Each hip of a walking robot needs a link between two drives: the first swings the leg sideways and turns this part, and this part holds the second, which twists the leg. Make it 400 a year, one shape for both hips.

The two axes cross at the datum; y is backward, z up.

- First drive: output face at y 90, facing forward. Pilot 36 mm, six M6 threads on a 54 mm circle, the lowest two at z -23; dowel 6 mm at z 27. A cable comes out through its middle.
- Second drive: upright, output down at z -96. Nose 106 mm; shoulder at z -78, with six M5 threads on a 115 mm circle, the rear two at y 50. Its body above is 124 mm across and reaches z 0.
- What the second drive turns begins at z -96 as a disc 72 mm across, and must not touch. While the leg hangs straight, all that is wider stays below z -120.

The leg's peak torque about the lateral axis is 300 N m. In a 3 g stride the robot's 60 kg also load the leg with 1,770 N along the second drive's axis.

Two faces at right angles make this an angle: an upright on the first drive's output and a shelf round the second drive's nose. The 300 N m bends the corner, so I mill it from one block of 7075.

Both legs are 12 mm thick. Round the corner and past the nearest two screws on each leg they grow to 16 mm. Between the lower M6 holes the net section is 76 x 16 mm, with W = 3,250 mm³: the stride's 1,770 N, 82 mm from the section's middle, adds 145 N m to the 300, and 445 N m gives 137 MPa, before the holes' own stress peaks. At 12 mm it would be (16/12)² = 1.8 times as much.

The inner corner has a 10.5 mm radius, the outer one 16. The thick part of the shelf ends at z -94, 2 mm above what turns below. The M5 heads under it reach z -99, 17 mm outside the turning disc. The upright is 92 mm wide at the corner and narrows towards its top. Its 36 mm pilot bore goes right through for the cable. The shape is symmetrical, so it fits either hip.

The part in CadQuery (millimetres):

```python
"""Roll bracket. An angle: its upright is bolted to the roll flange, and its shelf holds the yaw module. It is thicker round the corner, which the hip's pitch torque bends, and past the first two screws on either leg."""

import math
import cadquery as cq

LEFT, RIGHT = 1, -1
HIP_Y = 10  # yaw axis behind the shoulders
LEAD_IN = 0.5
CLEAR = {2: 2.4, 2.5: 2.9, 3: 3.4, 4: 4.5, 5: 5.5, 6: 6.6, 8: 9}

# Medium module
NOSE_D = 106
NOSE = 18  # output face to mounting shoulder
PLATE = 12  # thickness of the link that holds it
COUNT = 6  # screws on each main bolt circle
MOUNT_CIRCLE, MOUNT_SIZE = 115, 5
OUTPUT_CIRCLE, OUTPUT_SIZE = 54, 6
PILOT_D = 36
DOWEL = 6  # also the drive pins and carrier screws

PELVIS_Y = 106
ROLL_FACE = PELVIS_Y + PLATE - NOSE
YAW_FACE = -96
BRACKET_T = 12
BRACKET_HAUNCH = 4
BRACKET_HALF = 46
SHELF_R = 70
HAUNCH_Y, HAUNCH_Z, HAUNCH_RAMP = 36, -17, 9.5  # the roll bracket has its full thickness behind and below these


def belt(plane, *circles):
    """The outline of a belt laid anticlockwise round (u, v, radius); a negative radius presses it inward."""
    spans = []
    for a, b in zip(circles, circles[1:] + circles):
        heading = math.atan2(b[1] - a[1], b[0] - a[0]) + math.asin((a[2] - b[2]) / math.dist(a[:2], b[:2]))
        spans.append([(u + r * math.sin(heading), v - r * math.cos(heading)) for u, v, r in (a, b)])
    outline = plane.moveTo(*spans[0][0])
    for (_, end), (onward, _) in zip(spans, spans[1:] + spans):
        outline = outline.lineTo(*end)
        if math.dist(end, onward) > 1e-6:
            outline = outline.tangentArcPoint(onward, relative=False)
    return outline.close()


back, top, half = ROLL_FACE - HIP_Y, YAW_FACE + NOSE, BRACKET_HALF
under, inner = top - PLATE, back - BRACKET_T

# Side view (y, z), with the radius of each rounded corner
heel = [(HAUNCH_Y - HAUNCH_RAMP, under, 10.5), (HAUNCH_Y, under - BRACKET_HAUNCH, 6), (back, under - BRACKET_HAUNCH, 16)]
haunch = [(inner, HAUNCH_Z + HAUNCH_RAMP, 10.5), (inner - BRACKET_HAUNCH, HAUNCH_Z, 6), (inner - BRACKET_HAUNCH, top, 10.5)]
side_view = [(-SHELF_R, under), *heel, (back, 40), (inner, 40), *haunch, (-SHELF_R, top)]
part = cq.Workplane("YZ").polyline([corner[:2] for corner in side_view]).close().extrude(90, both=True)
for y, z, radius in heel + haunch:
    part = part.edges(cq.selectors.NearestToPointSelector((0, y, z))).fillet(radius)

# Plan view (x, y)
plan = belt(
    cq.Workplane("XY", origin=(0, 0, under - BRACKET_HAUNCH)),
    (0, 0, SHELF_R), (30, 4, 50), (half + 20, 72, -20), (half, back, 0), (-half, back, 0), (-half - 20, 72, -20), (-30, 4, 50),
)
part = part.intersect(plan.extrude(140))

# Shoulders of the upright, front view (x, z)
tongue = belt(
    cq.Workplane("XZ", origin=(0, back, 0)),
    (half, -28, 0), (0, 0, 37), (-half, -28, 0),
).extrude(BRACKET_T + BRACKET_HAUNCH)
shoulders = (
    cq.Workplane("XZ", origin=(0, back, 0))
    .center(0, 11)
    .rect(120, 78)
    .extrude(BRACKET_T + BRACKET_HAUNCH)
    .cut(tongue)
)
part = part.cut(shoulders)

# Roll flange: pilot, dowel hole and bolt circle
part = (
    part.copyWorkplane(cq.Workplane("XZ", origin=(0, inner - BRACKET_HAUNCH, 0)))
    .pushPoints([(0, 0)])
    .hole(PILOT_D)
    .pushPoints([(0, OUTPUT_CIRCLE / 2)])
    .hole(DOWEL)
    .polarArray(OUTPUT_CIRCLE / 2, 0, 360, COUNT)
    .hole(CLEAR[OUTPUT_SIZE])
    .faces(">Y")
    .edges(cq.selectors.NearestToPointSelector((0, back, 0)))
    .chamfer(LEAD_IN)
)

# Yaw module: the nose's bore, its bolt circle and a hole on either side
part = (
    part.copyWorkplane(cq.Workplane("XY", origin=(0, 0, top)))
    .pushPoints([(0, 0)])
    .hole(NOSE_D)
    .polarArray(MOUNT_CIRCLE / 2, 0, 360, COUNT)
    .hole(CLEAR[MOUNT_SIZE])
    .pushPoints([(side * 72, 0) for side in (LEFT, RIGHT)])
    .hole(8)
)

result = part
```
